- Carries the read head of an optical encoder on a motor's rear bracket. Datum: bracket face and axis, seen from the rear, y up.
- Bracket: 16 mm centre bore. M2.5 threads: two at 22.9 mm radius on the x axis, which lock this part; three at 29.2 mm radius, at 30°, 150° and 270°, which also hold the parts above.
- The head must shift 0.3 mm every way before it is locked.
- Sensor board: 19.6 × 11.8 mm, underside 2.5 mm above the bracket, centre at y −17.8; 1.7 mm holes at (±7.6, −14). Fourteen solder joints at y −22.5, 1.27 mm apart, stand 0.8 mm below it.
- Dust ring: 52 mm inside, stands on this part.
- Shaft: 11 mm, turning; with it turn a 14 mm shim ring, which begins 3 mm up, and a 22 mm hub, which begins 3.5 mm up.
- Room: 34 mm radius; wires pass above y 29.
- 110 °C. 20,000 a year.

The sensor must keep its place on the track at 110 °C, so I mould the base in PPS with 40% glass, which is stiff and steady at that heat.

It is a plate 2.5 mm thick and 65 mm across, cut flat at y 28 for the wires. The shift sets the fits. A 15.4 mm pilot in the 16 mm bore and 3.1 mm holes round the M2.5 screws both allow 0.3 mm each way. The pilot brings the head near its place. It is then moved onto the track, and the two locking screws clamp it.

A low lip centres the dust ring from inside. It is left open at the board and at the locking screws. Two 1.5 mm pegs place the board, and a pocket 1.2 mm deep clears its solder joints. The 12.6 mm bore leaves 0.8 mm round the shaft when centred, and still 0.5 mm on the near side at full shift.

CAD program (CadQuery, mm):

```python
"""Encoder base."""

import math
import cadquery as cq

CORE_DRAFT = 2
CENTRE_BORE = 16
ENCODER_D = 65
ENCODER_FLAT = 28  # leaves room for the lead's loop
BASE_T = 2.5
ALIGN_PLAY = 0.6  # lets the read head shift 0.3 each way until it is locked on the track
ALIGN_HOLE = 2.5 + ALIGN_PLAY
BASE_PILOT = (CENTRE_BORE - ALIGN_PLAY, 2.5)
BASE_BORE = 12.6
BASE_SCREW_R = 22.9
ENCODER_SCREW_R = 29.2
ENCODER_SCREW_START = 30
DUST_RING = (54.6, 52)
DETECTOR = (19.6, 11.8, 1)
DETECTOR_PEG = (7.6, 14, 1.5)  # across, out, diameter
HEADER_R = 22.5
HEADER_PITCH = 1.27
HEADER_WAYS = 14


def polar(r, angle):
    return r * math.cos(math.radians(angle)), r * math.sin(math.radians(angle))


def pattern(point, count=4, start=0):
    """A point and its turned copies about the axis."""
    r, angle = math.hypot(*point), math.degrees(math.atan2(point[1], point[0]))
    return [polar(r, angle + start + 360 * k / count) for k in range(count)]


ENCODER_SCREWS = pattern((ENCODER_SCREW_R, 0), 3, ENCODER_SCREW_START)
BASE_SCREWS = pattern((BASE_SCREW_R, 0), 2)
DETECTOR_PEGS = [(side * DETECTOR_PEG[0], -DETECTOR_PEG[1]) for side in (1, -1)]


def encoder_outline():
    half_flat = math.sqrt((ENCODER_D / 2) ** 2 - ENCODER_FLAT**2)
    return (
        cq.Workplane("XY")
        .moveTo(-half_flat, ENCODER_FLAT)
        .threePointArc((0, -ENCODER_D / 2), (half_flat, ENCODER_FLAT))
        .close()
    )


top = cq.Workplane("XY", origin=(0, 0, BASE_T))

base = (
    encoder_outline()
    .extrude(BASE_T, taper=CORE_DRAFT)
    .union(cq.Workplane("XY").circle(BASE_PILOT[0] / 2).extrude(-BASE_PILOT[1]))
    .faces("<Z")
    .edges()
    .chamfer(0.3)
)

# A lip that centres the dust ring, open at the detector and at the base's own screws
lip = (
    top.circle(DUST_RING[1] / 2 - 0.25)
    .circle(DUST_RING[1] / 2 - 1.5)
    .extrude(1.2)
    .cut(top.center(0, -ENCODER_D / 2).rect(DETECTOR[0] + 2, ENCODER_D).extrude(1.2))
    .cut(top.rect(ENCODER_D, 7).extrude(1.2))
)
pegs = top.pushPoints(DETECTOR_PEGS).circle(DETECTOR_PEG[2] / 2).extrude(DETECTOR[2] + 0.3)
# room for the header's solder joints
header = top.center(0, -HEADER_R).rect(HEADER_WAYS * HEADER_PITCH + 1, 2).extrude(-1.2)

base = (
    base.union(lip)
    .union(pegs)
    .cut(header)
    .copyWorkplane(top)
    .hole(BASE_BORE)
    .copyWorkplane(top)
    .pushPoints(ENCODER_SCREWS + BASE_SCREWS)
    .hole(ALIGN_HOLE)
)

result = base
```
